A camera post stands on a tractor's thin plastic hood, and its 38 mm sleeve hangs down below the hood; the lower end needs sideways support, so that a branch that catches the camera doesn't bend the hood. Two 16 mm steel bars run fore and aft, 200 mm either side of the sleeve's axis, with their tops level and just above the sleeve's lower end. The sleeve slides into a push-in rubber grommet with a 44 mm waist for 6 mm sheet, and pushes on it with up to 1 kN in any level direction. Five are made a year.

The push is level, so a flat plate laid across the two bars takes it edgewise, where it is stiff. It is laser-cut from 6 mm S355, which suits the grommet, with a 44 mm hole in the middle, and is welded to the bars.

Its length of 430 mm reaches 15 mm past each bar's axis, or 7 mm past the bar's side, so there is room for the weld. At 80 mm wide, 18 mm of steel is left on each side of the hole. A 1 kN push along the bars bends the plate by 1,000 × 400 / 4 = 100 N m; the section at the hole has 5,300 mm³, so the stress is 19 MPa.

The sleeve is held only by rubber, so the hood can be lifted off with its post, and small errors in the bars' position don't strain it.

CAD program (FreeCAD, mm):

```python
"""Post bridge."""

import FreeCAD as App
import Part
from FreeCAD import Vector

RIB_T = 6
POST_BRIDGE = (430, 80)


def rounded(x0, x1, y0, y1, radius, thickness):
    """A plate with its corners rounded along z."""
    box = Part.makeBox(x1 - x0, y1 - y0, thickness, Vector(x0, y0, 0))
    corners = [e for e in box.Edges if abs(e.Vertexes[0].Z - e.Vertexes[-1].Z) > thickness / 2]
    return box.makeFillet(radius, corners)


def hole(diameter, x, y, thickness):
    """Through hole along z."""
    return Part.makeCylinder(diameter / 2, thickness + 2, Vector(x, y, -1))


x, y = (size / 2 for size in POST_BRIDGE)
bridge = rounded(-x, x, -y, y, 8, RIB_T)
bridge = bridge.cut(hole(44, 0, 0, RIB_T))

result = bridge
Part.show(result)
```
